Grit and coolant mist must stay out of a gripper's finger guide, from -10 to 60 °C. This cover closes it. Lengths are from the flange's front face; mm.

- Flange 54.5 x 23.6. Ahead of it a neck of 52.5 x 21.6 runs to 1.8, then a rib of 53.8 x 22.8 to 2.8.
- Two fingers, 5 x 8, centred 9.95 (closed) to 12.95 (open) from the middle. Each has a groove 0.5 deep all round, from 21.2 to 22.6.
- Inside, finger ends reach 25.6 from the middle at 16 ahead. Four bolt heads of 4.5, at 4.2 along and 8.25 across from the middle, reach 20.7. The guide under them, 44 x 14.4 and 21 across at the bolts, reaches 18.2. The fingers' bases in it, 8 across, reach 18.6 and run into the fingers with a radius of 2.
- Outside: 65 x 28 at most, and nothing beyond 27 ahead.
- It may hold a finger back by 3 N at most.
- Fitters change it by hand, without loose fasteners.

3,000 a year.

Chloroprene stands grit, some oil and the temperature range, and it stretches enough to be fitted by hand. The cover is moulded over a core and stripped off it. The wall is 0.85 mm.

The lip's opening is 51.9 x 21 mm, so it grips the neck by 0.3 mm a side and stretches about 5% to pass the rib. Each finger's collar grips its groove by 0.25 mm a side and travels with the finger.

A flat front would have to stretch between the fingers and pull on them. Instead a sunk fold of 12 x 13 mm surrounds each collar, centred on mid stroke. As moulded, the fingers stand 0.5 mm from closed. The fold has 3.35 mm of room outward and 1.35 mm inward, so 0.85 mm remains at either end of the travel. Its corners are rounded by 3 mm, which clears the bolt heads. The pull is estimated at 2.5 N and is to be tested.

CAD program (CadQuery, mm):

```python
"""Dust cover.

X is the finger travel and Z the thickness. Y points ahead; the flange's front face lies at Y = 40.5.
"""

import cadquery as cq

EDGE = 0.25  # edges within this much of a height are picked for rounding
NECK_Y = 40.5
NECK_W, NECK_T, NECK_R, RIB_Y = 52.5, 21.6, 1.5, 42.3  # groove for the cover's lip
GAP_CLOSED, TRAVEL, OPENED = 14.9, 3, 0.5  # each finger's travel, and how much of it is used as drawn
FINGER_T = 5
FINGER_W = 8
TIP_Y = 83.5
PIVOT_X = (GAP_CLOSED + FINGER_T + TRAVEL) / 2  # a finger's centre at mid stroke
PIVOT_Y, OUTER_ARM = 45.5, 11
BALL_Y = PIVOT_Y + OUTER_ARM
WALL = 0.85
LIP_W, LIP_T, LIP_R, SKIN_Y = 54.8, 23.9, 0.8, 41.5
COVER_W, COVER_T, COVER_R = 56, 25, 1.4
FRONT_W, FRONT_T, FRONT_WAIST = 54.8, 22.6, 0.7
CORNER_Y, CREST_X, CREST_Y, DIP_X, DIP_Y, WAVE_R = 63.3, 14, 64.3, 10.5, 63, 6
FOLD_W, FOLD_T, FOLD_CORNER_R = 12, 13, 3  # a sunk fold runs all round each collar, centred on mid stroke
FOLD_Y, FOLD_R, SLEEVE_GAP = 60.3, 0.6, 0.3  # its inner wall is a sleeve that rises to the collar, clear of the finger
CREASES = [(6.1, 62.4), (22.5, 62.2)]  # x and floor of the creases across the front, on both sides of each finger
CREASE_W, CREASE_L, CREASE_R = 1.1, 18, 0.5  # they end short of the plain broad sides
COLLAR_Y, COLLAR_L, COLLAR_R = 61.8, 1.2, 1
COLLAR_SINK = 0.5
LIP_GRIP, COLLAR_GRIP = 0.3, 0.25  # lip and collars are stretched by this much a side


def across(y):
    """The plane across the fingers' length at y, facing their tips."""
    return cq.Plane(origin=(0, y, 0), xDir=(1, 0, 0), normal=(0, 1, 0))


def rounded_bars(y, length, width, thickness, radius, xs=(0,)):
    """Bars with round corners that run ahead from y, one at each x."""
    return (
        cq.Workplane(across(y))
        .pushPoints([(x, 0) for x in xs])
        .rect(width, thickness)
        .extrude(length)
        .edges("|Y")
        .fillet(radius)
    )


def round_fingers(y, length, off):
    """A length of both fingers' shanks from y, grown by off."""
    return rounded_bars(
        y, length, FINGER_T + 2 * off, FINGER_W + 2 * off, COLLAR_R + off, (FINGER_X, -FINGER_X)
    )


def cover_folds(inset):
    """The hollows of both folds, grown by inset, with the room over their collars."""
    collar = COLLAR_Y if inset else COLLAR_Y + COLLAR_L
    floor = FOLD_Y - inset
    folds = (
        rounded_bars(
            floor, TIP_Y - FOLD_Y,
            FOLD_W + 2 * inset, FOLD_T + 2 * inset, FOLD_CORNER_R + inset,
            (PIVOT_X, -PIVOT_X),
        )
        .cut(round_fingers(floor, collar - floor, SLEEVE_GAP + WALL - inset))
        .faces("<Y")
        .edges()
        .fillet(FOLD_R + inset)
    )
    if not inset:
        folds = folds.edges().filter(lambda e: abs(e.Center().y - collar) < EDGE).fillet(FOLD_R)
    return folds


def cover_crease(x, floor, inset):
    """The hollows of the creases at x and -x, grown by inset."""
    return (
        cq.Workplane(across(floor - inset))
        .pushPoints([(x, 0), (-x, 0)])
        .slot2D(CREASE_L + 2 * inset, CREASE_W + 2 * inset, 90)
        .extrude(TIP_Y - floor)
        .faces("<Y")
        .edges()
        .fillet(CREASE_R + inset)
    )


def on_fold_mouth(edge):
    """Whether an edge belongs to the outer rim of a fold, on the cover's front."""
    c = edge.Center()
    depth = min(FOLD_W / 2 - abs(abs(c.x) - PIVOT_X), FOLD_T / 2 - abs(c.z))
    return c.y > DIP_Y - EDGE and -EDGE < depth < 0.4 * FOLD_CORNER_R


def cover_form(inset):
    """The cover's box with its folds as one solid, inset from the outer skin."""
    w, t, front_y = FRONT_W / 2 - inset, FRONT_T / 2 - inset, DIP_Y - 2 * WALL
    back_w, back_t = COVER_W / 2 - inset, COVER_T / 2 - inset
    back = (
        cq.Workplane(across(SKIN_Y))
        .polyline([(-back_w, -back_t), (back_w, -back_t), (back_w, back_t), (-back_w, back_t)])
        .close()
        .val()
    )
    front = (
        cq.Workplane(across(CREST_Y))
        .moveTo(-w, -t)
        .lineTo(w, -t)
        .threePointArc((w - FRONT_WAIST, 0), (w, t))
        .lineTo(-w, t)
        .threePointArc((FRONT_WAIST - w, 0), (-w, -t))
        .close()
        .val()
    )
    sections = [wire.fillet2D(COVER_R - inset, wire.Vertices()) for wire in (back, front)]

    half = [(COVER_W / 2 + 1, RIB_Y if inset else NECK_Y), (COVER_W / 2 + 1, CORNER_Y - inset),
            (CREST_X, CREST_Y - inset), (DIP_X, DIP_Y - inset)]
    plan = (
        cq.Workplane("XY", origin=(0, 0, -COVER_T))
        .polyline(half + [(-x, y) for x, y in reversed(half)])
        .close()
        .extrude(2 * COVER_T)
        .edges("|Z")
        .filter(lambda e: abs(e.Center().x) < CREST_X + EDGE)
        .fillet(WAVE_R)
    )

    form = cq.Workplane(obj=cq.Solid.makeLoft(sections, True)).intersect(plan)
    if not inset:
        form = (
            form.edges()
            .filter(lambda e: e.Center().y > front_y and (abs(e.Center().z) > 1 or abs(e.Center().x) > w - 2))
            .fillet(WALL)
        )
    form = form.cut(cover_folds(inset))
    if not inset:
        form = form.edges().filter(on_fold_mouth).fillet(FOLD_R)
    for x, floor in CREASES:
        form = form.cut(cover_crease(x, floor, inset))
    return form


def cover_room():
    """All that the cover encloses, with the openings of lip and collars."""
    lip = rounded_bars(NECK_Y, RIB_Y - NECK_Y, NECK_W - 2 * LIP_GRIP, NECK_T - 2 * LIP_GRIP, NECK_R)
    collars = round_fingers(BALL_Y, CREST_Y + WALL - BALL_Y, -COLLAR_SINK - COLLAR_GRIP)
    return cover_form(WALL).union(lip).union(collars)


def cover_skin():
    """The cover's outside, as a solid."""
    return cover_form(0).union(rounded_bars(NECK_Y, SKIN_Y - NECK_Y, LIP_W, LIP_T, LIP_R))


FINGER_X = (GAP_CLOSED + FINGER_T) / 2 + OPENED

result = cover_skin().cut(cover_room())
```
